A load port's key turns this part 90 degrees, with at most 1.7 N m, to unlatch a wafer pod's door: it draws two opposite links from 29 to 19 mm off its axis, at 40 N each, and the latched door must not drive it back. Depths count from the door's face: the key enters through a 5.3 x 14 mm slot and stays short of 11 mm, a 20.4 mm collar bore runs from 3 to 6 mm, the links end at 6.2 mm with 5.2 mm pins reaching on to 9.6 mm, and a 20.6 mm post stands from 17 up to 13.5 mm. A 90 degree spring nose, 10.2 to 16.2 mm deep, reaches in to 11.8 mm radius to hold both end positions, and stops at 18 mm radius end the turn; 38 mm radius is free, grease is forbidden, and 40,000 are needed yearly.

A pinion would need a pitch radius of 10 / 1.57 = 6.4 mm, but the key slot's half diagonal is already 7.5 mm. So I use a disc, 74 x 3 mm, with two spiral slots. They are 5.5 mm wide for the 5.2 mm pins.

The first 10 degrees from the latched end keep a constant 29 mm radius, so a push from the links can't turn the disc. The other 80 degrees do the work: 2 x 40 N x 0.01 m = 0.8 J over 1.4 rad is a mean of 0.57 N m before friction.

Everything rubs without grease, which suits moulded PEEK. A 20 mm hub runs in the collar and a skirt with a 21 mm bore on the post, so the disc is guided at both faces. V notches in the skirt, 1.6 mm deep, take the spring's nose, and a lug meets the stops. The key pocket measures 5.5 x 14.2 mm. Hollows beside it keep the hub from sinking.

The part in CadQuery (millimetres):

```python
"""Latch rotor."""

from math import cos, radians, sin, sqrt
import cadquery as cq

DRAFT = 0.6
PLAY = 0.2
KEY_SLOT = (5.3, 14)
KEY_TURN = 90
SKIN = 3
DOOR_BACK = 20
BAY = DOOR_BACK - SKIN
ROTOR_R, DISC_Z, HUB_R, SKIRT_R, POST_R, KEY_DEPTH = 37, 6.6, 10, 14, 10.3, 11
CAM_OUT, STROKE, DWELL, CAM_PIN = 29, 10, 10, 5.2
DETENT = 1.6
STOP_R = 18
STOP_T = 3


def polar(r, angle):
    return r * cos(radians(angle)), r * sin(radians(angle))


def facing(z0, z1):
    """A workplane at z0 that looks toward z1."""
    return cq.Workplane(cq.Plane((0, 0, z0), (1, 0, 0), (0, 0, 1 if z1 > z0 else -1)))


def peg(d, z0, z1, draft=DRAFT):
    """A round boss or cored hole, d across at z0, that narrows toward z1."""
    return facing(z0, z1).circle(d / 2).extrude(abs(z1 - z0), taper=draft)


def block(length, width, z0, z1, draft=DRAFT):
    """A pad or pocket of that size at z0, that narrows toward z1."""
    return facing(z0, z1).rect(length, width).extrude(abs(z1 - z0), taper=draft)


back = DISC_Z + SKIN

# a dwell at the latched end, then one arc inward
cam = (
    cq.Workplane("XY", origin=(0, 0, DISC_Z))
    .moveTo(0, CAM_OUT)
    .threePointArc(polar(CAM_OUT, 90 - DWELL / 2), polar(CAM_OUT, 90 - DWELL))
    .tangentArcPoint(polar(CAM_OUT - STROKE, 90 - KEY_TURN), relative=False)
    .offset2D((CAM_PIN + 0.3) / 2)
    .extrude(SKIN)
)

# a skirt with notches for the detent
skirt_outline = (
    cq.Sketch()
    .circle(SKIRT_R)
    .parray(SKIRT_R - DETENT + 2 * sqrt(2), 0, 360, 4)
    .rect(4, 4, angle=45, mode="s")
    .reset()
)
skirt = (
    cq.Workplane("XY", origin=(0, 0, back))
    .placeSketch(skirt_outline)
    .extrude(BAY - PLAY - back, taper=DRAFT)
)

stop = (
    block(8, STOP_T, back, BAY - 1)
    .translate((STOP_R - 1.5, 0, 0))
    .rotate((0, 0, 0), (0, 0, 1), -KEY_TURN / 2)
)
pocket = block(2.8, 8, back, SKIN + 2.2)

rotor = (
    cq.Workplane("XY", origin=(0, 0, DISC_Z))
    .circle(ROTOR_R)
    .extrude(SKIN)
    .cut(cam)
    .cut(cam.rotate((0, 0, 0), (0, 0, 1), 180))
    .union(peg(2 * HUB_R, DISC_Z, SKIN + PLAY))
    .union(skirt)
    .union(stop)
    .cut(peg(2 * (POST_R + PLAY), BAY - PLAY, back))
    .union(block(KEY_SLOT[0] + 3.6, KEY_SLOT[1] + 3.6, back, KEY_DEPTH + 2))
    .cut(block(KEY_SLOT[0] + 0.2, KEY_SLOT[1] + 0.2, SKIN + PLAY, KEY_DEPTH))
    .cut(pocket.translate((6.4, 0, 0)))
    .cut(pocket.translate((-6.4, 0, 0)))
)

result = rotor
```
